The elbow servo of a small arm turns the forearm through this side plate, which also holds one edge of the cross plate that carries the wrist servo.

Datum: elbow axis, x toward the wrist, y upward.

- Horn at the elbow: hub 7.2 mm across, 3 mm deep below its single arm. The arm lies along +x, with 1.7 mm tapping screws at x = 8.5 and 13.5.
- Cross plate: 3 mm thick, square to this one, centred on x = 68.5. Two tabs, 4 mm wide, at y = ±7.2; an M3 screw at y = 0 from outside.
- Spare place for a 3 mm palm plate: two tabs, 4.4 mm wide and 15 apart, centred on (54, −5.8) and sloping 7° down toward the wrist.
- Loads: 0.18 N m at the elbow; 4.2 N up or down at the cross plate when the wrist servo stalls; 3 N up at a fingertip, 95 mm ahead of the cross plate, when it hits the table.
- 3,000 a year. Screwed, never glued.

A 3 mm plate fills the depth of the horn's hub exactly, and acrylic of that thickness can be laser-cut with every slot in one pass.

At the elbow a 7.4 mm hole centres the hub, and two 2.2 mm holes take the screws. At the wrist two slots of 3.3 × 4.3 mm take the cross plate's tabs. They are 0.3 mm larger than the tabs, since the sheet varies by 0.15 and the cut by 0.1. Their outer corners come close to the rounded end: 1.3 mm of sheet is left there, the thinnest wall in the piece. The wrist servo's load on the joint is only 4.2 N, and the M3 screw between the slots clamps it. A finger that hits the table puts up to 3 × 95/14.4 = 20 N on a slot, which is to be tested.

The outline is a link 90 mm long, with ends 23 mm wide and a 14.3 mm waist. It runs 12.5 mm past the elbow axis and 9 mm past the middle of the cross plate. The palm's spare slots, 5 × 3.3 mm, lie in the lower half between the waist and the wrist.

The model, in CadQuery:

```python
"""Driven forearm plate."""

import math
import cadquery as cq

SHEET = 3  # extruded, within 0.15
TAB_PLAY = 0.3  # outlasts the cut's 0.1 and the sheet's 0.15
SLOT_W = SHEET + TAB_PLAY
M3_HOLE = 3.2
HORN_HUB_D = 7.2
HORN_HOLES = (6, 8.5, 11, 13.5, 16)  # as moulded in the horns that come with both servos
HUB_HOLE = HORN_HUB_D + 0.2
TAPPING_HOLE = 2.2
INNER_SCREW, OUTER_SCREW = HORN_HOLES[1::2]
FOREARM = 68.5  # elbow to the middle of the wrist servo plate
FOREARM_L = 90
LINK_END_R, LINK_WAIST, LINK_OVERHANG = 11.5, 14.3, 1
WRIST_TAB, WRIST_TAB_AT = 4, 7.2
SPARE_SLOT_L, SPARE_SLOT_PITCH = 5, 15  # unused; they match the palm's side tabs
SPARE_SLOT_AT, SPARE_SLOT_TILT = (54, -5.8), -7


def polar(radius, degrees):
    return radius * math.cos(math.radians(degrees)), radius * math.sin(math.radians(degrees))


def link_outline(length):
    """Waisted link with round ends, its first pivot at the origin."""
    half, waist = length / 2 - LINK_END_R, LINK_WAIST / 2
    flank_r = (half**2 + waist**2 - LINK_END_R**2) / (2 * (LINK_END_R - waist))
    dx, dy = polar(LINK_END_R, math.degrees(math.acos(half / (flank_r + LINK_END_R))))
    mid = half - LINK_OVERHANG
    left, right = mid - half + dx, mid + half - dx
    return (
        cq.Workplane("XY")
        .moveTo(left, dy)
        .threePointArc((mid, waist), (right, dy))
        .threePointArc((mid + length / 2, 0), (right, -dy))
        .threePointArc((mid, -waist), (left, -dy))
        .threePointArc((mid - length / 2, 0), (left, dy))
        .close()
    )


def forearm_blank():
    """Forearm plate with the elbow at the origin, slotted for the wrist servo plate."""
    return (
        link_outline(FOREARM_L)
        .extrude(SHEET)
        .pushPoints([(FOREARM, 0)])
        .circle(M3_HOLE / 2)
        .cutBlind(SHEET)
        .pushPoints([(FOREARM, -WRIST_TAB_AT), (FOREARM, WRIST_TAB_AT)])
        .rect(SLOT_W, WRIST_TAB + TAB_PLAY)
        .cutBlind(SHEET)
        .transformed(offset=(*SPARE_SLOT_AT, 0), rotate=(0, 0, SPARE_SLOT_TILT))
        .rarray(SPARE_SLOT_PITCH, 1, 2, 1)
        .rect(SPARE_SLOT_L, SLOT_W)
        .cutBlind(SHEET)
    )


# Holes for a single-armed horn's hub, at the origin, and for its two screws
horn_seat = (
    cq.Workplane("XY")
    .circle(HUB_HOLE / 2)
    .pushPoints([(INNER_SCREW, 0), (OUTER_SCREW, 0)])
    .circle(TAPPING_HOLE / 2)
    .extrude(SHEET)
)

result = forearm_blank().cut(horn_seat)
```
